This piece ties the ball nut of a carriage drive to the slider above it. The nut has a 28 mm body, 40 long, and a flange with four M4 holes, 16.5 to each side of the screw's axis and 9.5 above and below it. Take the axis and the flange's seat as datums. The slider's seat lies 17 above the axis, in a pocket 49 wide, and has four M4 clearance holes: 19.5 to each side, 19 and 30 behind the flange's seat. The channel floor is 19 below the axis, and guide blocks begin 38 behind the flange's seat. The drive pushes and pulls with up to 1,080 N at 1 m/s. It works in a dry room, and 120 are needed a year.

The thrust acts 17 mm below the joint, so the bracket must carry 1,080 N x 17 mm = 18 N m as well as the push itself. I mill it from 6061 as a plain block, 36 x 48 x 34, which leaves 2 mm to the floor and to the guide blocks. The nut's bore runs through, with 10 mm of wall at each side and 3 above and below.

Four M4 threads, 9 deep, take the flange, and four more in the top take the slider's screws. The top ones sit toward the rear, so their holes stay more than 6 mm from the ends of the flange's holes. At 3 kN a screw and a friction of 0.15, the joint holds 1.8 kN. The moment adds at most about 480 N to one screw, well under its preload. A lead-in of 0.4 helps the nut into its bore.

The model, in build123d:

```python
"""Nut bracket.

The origin lies on the screw's axis, in the middle of the block; the flange's seat is at x = 18, and z points up to the slider.
"""

import math
from build123d import *

BRACKET_HALF_L = 18
BRACKET_HALF_W = 24
BRACKET_HALF_H = 17
BRACKET_SCREW_X, BRACKET_SCREW_Y = (-12, -1), 19.5
X_NUT = dict(screw=16, body=28, length=40, flange=48, flats=32, thick=10, circle=38)
PITCH = {3: 0.5, 4: 0.7, 5: 0.8, 6: 1, 8: 1.25, 10: 1}
LEAD_IN = 0.4
EX = Vector(1, 0, 0)
EZ = Vector(0, 0, 1)
CUT = Mode.SUBTRACT


def both(a, about=0):
    return (about - a, about + a)


def grid(xs, ys, zs):
    """All points with these coordinates; each may be one number or several."""
    xs, ys, zs = (v if hasattr(v, "__iter__") else (v,) for v in (xs, ys, zs))
    return [(x, y, z) for x in xs for y in ys for z in zs]


def size(span):
    return span[1] - span[0]


def block(xs, ys, zs, mode=Mode.ADD):
    with Locations((xs[0], ys[0], zs[0])):
        Box(size(xs), size(ys), size(zs), align=Align.MIN, mode=mode)


def pegs(d, length, way, starts, mode=Mode.ADD):
    with Locations(*[Plane(p, z_dir=way) for p in starts]):
        Cylinder(d / 2, length, align=(Align.CENTER, Align.CENTER, Align.MIN), mode=mode)


def drilled(d, depth, way, mouths):
    pegs(d, depth, way, mouths, CUT)


def tapped(thread, depth, way, mouths):
    """A blind thread; the core hole runs two pitches further."""
    drilled(thread, depth, way, mouths)
    drilled(round(thread - PITCH[thread], 1), depth + 2 * PITCH[thread], way, mouths)


def seat(d, depth, way, mouths):
    """A bored hole with a lead-in at its mouth."""
    drilled(d, depth, way, mouths)
    with Locations(*[Plane(p, z_dir=way) for p in mouths]):
        Cone(d / 2 + LEAD_IN, d / 2, LEAD_IN, align=(Align.CENTER, Align.CENTER, Align.MIN), mode=CUT)


def flange_holes(nut):
    """Half distances of a ball nut's four holes, 30 degrees off its long axis."""
    return nut["circle"] / 2 * math.cos(math.radians(30)), nut["circle"] / 4


wide, high = flange_holes(X_NUT)
with BuildPart() as part:
    block(both(BRACKET_HALF_L), both(BRACKET_HALF_W), both(BRACKET_HALF_H))
    seat(X_NUT["body"], 2 * BRACKET_HALF_L, -EX, [(BRACKET_HALF_L, 0, 0)])
    tapped(4, 9, -EX, grid(BRACKET_HALF_L, both(wide), both(high)))
    tapped(4, 9, -EZ, grid(BRACKET_SCREW_X, both(BRACKET_SCREW_Y), BRACKET_HALF_H))

result = part.part
```
